A cutting gantry runs on two crane rails, and each rail rests on pads about 670 mm apart on a concrete floor; design the pad. The rail's foot is 132 mm wide and centred on it. Two bought clips hold the foot, each with an M12 x 40 bolt 80 mm from the rail's centreline. Each clip is 24 mm high and 44 mm wide, and its heel reaches 98 mm from the centreline. The pad is held by M16 floor anchors, and must be levelled on rough concrete before it is grouted. A wheel passing over it brings up to 5 kN. Dust and spatter fall on it, and 2,000 are needed a year.

The pad has to spread the wheel load, hold the clip bolts and allow levelling. I laser cut it from 20 mm S235, then drill, tap and powder coat it. The clip leaves 40 - 24 = 16 mm of bolt, and 20 mm of plate takes all of it in thread.

At 290 x 120 mm, the pressure on the grout is 5,000 / 34,800 = 0.14 MPa, so strength does not set the size. The length comes from the holes: the clips end at 98 mm, so the anchors stand at 115 mm, clear of them. Two 20 mm anchor holes lie on one diagonal, with play for holes drilled in concrete. Two M12 levelling threads lie on the other, so all four corners can be adjusted or held down. The levelling screws come out after grouting. The corners are rounded to 8 mm.

CAD program (CadQuery, mm):

```python
"""Rail pad."""

import cadquery as cq

pad_l, pad_w, pad_t, clip_x, anchor_x = 290, 120, 20, 80, 115

result = (
    cq.Workplane("XY")
    .rect(pad_l, pad_w)
    .extrude(pad_t)
    .edges("|Z")
    .fillet(8)
    .faces(">Z")
    .workplane(origin=(0, 0, pad_t))
    .pushPoints([(-clip_x, 0), (clip_x, 0)])
    .hole(12)
    .pushPoints([(-anchor_x, -30), (anchor_x, 30)])
    .hole(20)  # floor anchors
    .pushPoints([(-anchor_x, 30), (anchor_x, -30)])
    .hole(12)  # levelling screws, taken out after grouting
)
```
